Design the grey frame that borders the silver chest plate of a toy robot, 100,000 a year. Coordinates are from the middle of the chest, X sideways and Y up. The plate's outline is symmetric, with corners at X 12.8, Y -10.2; X 27.6, Y 2; X 23, Y 15.5 (8 mm radius); and X 20.8, Y 23.6. Both parts lie on the same domed ABS shell, 1.5 mm thick, which has 2.15 mm holes at X ±20.5, Y -6.6. Below the plate a raised belly field tops out at Y -13.4, where it is 11.6 mm wide, and widens to 21 mm at Y -22. The frame carries no load beyond handling.

Only a narrow strip is free between plate and belly field, so the frame becomes a U that passes under the plate and runs up both sides. I mould it in ABS and paint it grey. It is 1.2 mm thick in the middle and about 1.4 mm on the arms, where the shell slopes away, and is shaped to the shell with 0.1 mm for cement.

The inner edge follows the plate at 0.15 mm, enough for paint and scatter without a visible gap. Only over the last 2 mm of each arm does it lean away from the plate: there the gap opens to about 1 mm at the tip, and shows. The inner corner of each tip must move from X ±22 to X ±21: the cut along the plate then shapes the edge to its end, at 0.15 mm, and the tip becomes 2.3 mm wide. In the middle the lower edge steps up to Y -12.4, 1 mm above the belly field, which leaves a bridge 2 mm high. Beside the field it drops again, and the band is about 4 mm wide where the two 2 mm pegs stand. Those pegs locate the slender U while the cement sets. The side arms are about 2 mm wide and narrow at their tips.

The model, in FreeCAD:

```python
"""Chest surround. Y is the height above the floor, so the middle of the chest is at X = 0, Y = 188. Z points forward."""

import FreeCAD as App
import Part
from FreeCAD import Vector
import math


class Skin:
    """A sculpted body, parted at Z = 0. rows: (place, from, to, height above, height below). shapes: the corners of the
    section above and below, as shares of width and height. start, end: (depth, in from, in to, down) rounds that end."""

    def __init__(self, rows, shapes, start, end):
        self.rows = rows
        self.shapes = shapes
        self.start = start
        self.end = end


def both(*half):
    """An outline that is symmetric about X = 0, from its right half."""
    return (*half, *((-p[0], *p[1:]) for p in reversed(half) if p[0]))


def tan(angle):
    return math.tan(math.radians(angle))


SKIN_DRAFT = 2
END_DRAFT = 1.2
DEEP = 32  # further from the parting than any wall
TRIM_GAP = 0.1
TRIM = 1.2
PEG_D = 2
FULL = ((0, 0.64), (0.17, 1), (0.83, 1), (1, 0.64))
TORSO = Skin(((157, -25, 25, 19.5, 16.5), (163, -28.5, 28.5, 22.5, 19.5), (173, -33, 33, 26, 22.3), (182, -34.5, 34.5, 27.5, 24), (188, -33.9, 33.9, 27.7, 24), (200, -30.8, 30.8, 26, 23.5), (208, -28.6, 28.6, 22.6, 21), (214.6, -26.8, 26.8, 16, 16)),
             (FULL, FULL), (1.5, 1.2, 1.2, 1.2), (2.2, 2.2, 2.2, 2.2))
CHEST = both((12.8, 177.8, 1), (27.6, 190, 1.5), (23, 203.5, 8), (20.8, 211.6, 0.6), (18, 211.6, 0.6), (9.5, 207.4, 2))
SURROUND = both((6.5, 175.6), (8.5, 173.3), (14.2, 173.3, 1), (30.4, 187.3, 1.5), (25.7, 203, 8), (23.4, 211.2), (22, 211.2), (20, 200))
SURROUND_PEGS = both((20.5, 181.4))


def bisect(values, value):
    """How many of the rising values are not above value."""
    return sum(1 for v in values if v <= value)


def eased(rows, column, place):
    """The value of a column at a place, on a smooth curve through the rows that never overshoots them."""
    xs, ys = [r[0] for r in rows], [r[column] for r in rows]
    rates = [(d - c) / (b - a) for a, b, c, d in zip(xs, xs[1:], ys, ys[1:])]
    slopes = [rates[0], *(2 * p * q / (p + q) if p * q > 0 else 0 for p, q in zip(rates, rates[1:])), rates[-1]]
    if not xs[0] < place < xs[-1]:
        k = 0 if place <= xs[0] else -1
        return ys[k] + slopes[k] * (place - xs[k])
    k = bisect(xs, place) - 1
    h = xs[k + 1] - xs[k]
    t = (place - xs[k]) / h
    return (1 + 2 * t) * (1 - t) ** 2 * ys[k] + t * (1 - t) ** 2 * h * slopes[k] + t * t * (3 - 2 * t) * ys[k + 1] + t * t * (t - 1) * h * slopes[k + 1]


def stations(skin, side, inset):
    """(place, from, to, height) of the sections of a skin that is set in by inset: close together where it bends."""
    first, last, tip = skin.rows[0][0] + inset, skin.rows[-1][0] - inset, math.radians(20)
    ends = [[max(v - inset, 0.45 * v) if v > 0.5 else v for v in end] for end in (skin.start, skin.end)]
    fine = []
    for k in range(601):
        place = first + (last - first) * (1 - math.cos(math.pi * k / 600)) / 2
        row = [place]
        for i, (column, way) in enumerate(((1, 1), (2, -1), (3 if side > 0 else 4, -1))):
            slope = (eased(skin.rows, column, place + 1.5) - eased(skin.rows, column, place - 1.5)) / 3
            cut = inset * math.hypot(1, slope)
            for end, run in zip(ends, (place - first, last - place)):
                if run < end[0]:
                    cut += end[i + 1] * (1 - math.sqrt(1 - (math.cos(tip) * (1 - run / end[0])) ** 2)) / (1 - math.sin(tip))
            row.append(eased(skin.rows, column, place) + way * cut)
        fine.append(row)
    steps = [math.hypot(b[0] - a[0], max(abs(v - u) for u, v in zip(a[1:], b[1:]))) for a, b in zip(fine, fine[1:])]
    ways = [[math.atan2(v - u, b[0] - a[0]) for u, v in zip(a[1:], b[1:])] for a, b in zip(fine, fine[1:])]
    bends = [0, *(max(abs(v - u) for u, v in zip(a, b)) for a, b in zip(ways, ways[1:]))]
    run = [0]
    for step, bend in zip(steps, bends):
        run.append(run[-1] + (step + 11 * bend))
    count = min(max(round(run[-1] / 3.5), 12), 36)
    return [fine[min(bisect(run, run[-1] * k / count - 1e-9), 600)] for k in range(count + 1)]


def body(skin, side, inset=0):
    """The half of a skin on that side of the parting, drafted all round. It runs on a little past the parting."""
    rows, past, sections = stations(skin, side, inset), 1.5 + inset / 4, []
    for place, a, b, high in rows:
        shares = ((0, -past / high), *skin.shapes[side < 0], (1, -past / high))
        lean = tan(END_DRAFT) * (1 - 2 * (place - rows[0][0]) / (rows[-1][0] - rows[0][0])) ** 3
        points = []
        for u, w in shares:
            x = a + u * (b - a) + (1 - 2 * u) * w * high * tan(SKIN_DRAFT)
            points.append(Vector(x, place + lean * w * high, side * w * high))
        knots = list(range(len(points) - 1))
        mults = [3] + [1] * (len(knots) - 2) + [3]
        curve = Part.BSplineCurve()
        curve.buildFromPolesMultsKnots(points, mults, knots, False, 2)
        sections.append(Part.Wire([curve.toShape(), Part.makeLine(points[-1], points[0])]))
    return Part.makeLoft(sections, True, False, False, 8)


def height(skin, side, at, inset=0):
    """How far from the parting the skin stands over a point."""
    line = Part.makeLine(Vector(*at, 0), Vector(*at, side * DEEP))
    return max(side * v.Z for v in line.common(body(skin, side, inset)).Vertexes)


def outline(points, z=0, grow=0):
    """A closed wire through corners (x, y) or (x, y, radius), grown all round by grow."""
    turn = math.copysign(1, sum(p[0] * q[1] - q[0] * p[1] for p, q in zip(points, (*points[1:], points[0]))))
    marks = []
    for before, here, after in zip((points[-1], *points), points, (*points[1:], points[0])):
        corner = Vector(here[0], here[1], z)
        u = (corner - Vector(before[0], before[1], z)).normalize()
        v = (Vector(after[0], after[1], z) - corner).normalize()
        bend = math.atan2(u.cross(v).z, u.dot(v))
        out = Vector(u.y + v.y, -u.x - v.x, 0).normalize() * turn
        corner = corner + out * (grow / math.cos(bend / 2))
        r, convex = here[2] if len(here) > 2 else 0, math.copysign(1, bend * turn)
        if r:
            r = max(r + grow * convex, 0.15)
            leg = r * abs(math.tan(bend / 2))
            marks.append((corner - u * leg, corner - out * (convex * r * (1 / math.cos(bend / 2) - 1)), corner + v * leg))
        else:
            marks.append((corner,))
    edges = []
    for mark, following in zip(marks, marks[1:] + marks[:1]):
        if len(mark) > 1:
            edges.append(Part.Arc(*mark).toShape())
        edges.append(Part.makeLine(mark[-1], following[0]))
    return Part.Wire(edges)


def prism(points, z0, z1, grow=0):
    """An outline at z0, drawn out to z1."""
    return Part.Face(outline(points, z0, grow)).extrude(Vector(0, 0, z1 - z0))


def post(at, z0, z1, d):
    """A round post, d across, from z0 to z1."""
    return Part.makeCylinder(d / 2, abs(z1 - z0), Vector(*at, min(z0, z1)))


def trim(skin, side, points, pegs, start=1):
    """A plate that lies on a skin, with pegs that pass through its wall."""
    plate = body(skin, side, -TRIM_GAP - TRIM).common(prism(points, side * start, side * DEEP))
    posts = [post(at, side * (height(skin, side, at) - 3), side * DEEP, PEG_D) for at in pegs]
    return plate.cut(body(skin, side, -TRIM_GAP).cut(posts))


part = trim(TORSO, 1, SURROUND, SURROUND_PEGS)
result = part.cut(prism(CHEST, 0, DEEP, grow=0.15))
Part.show(result)
```
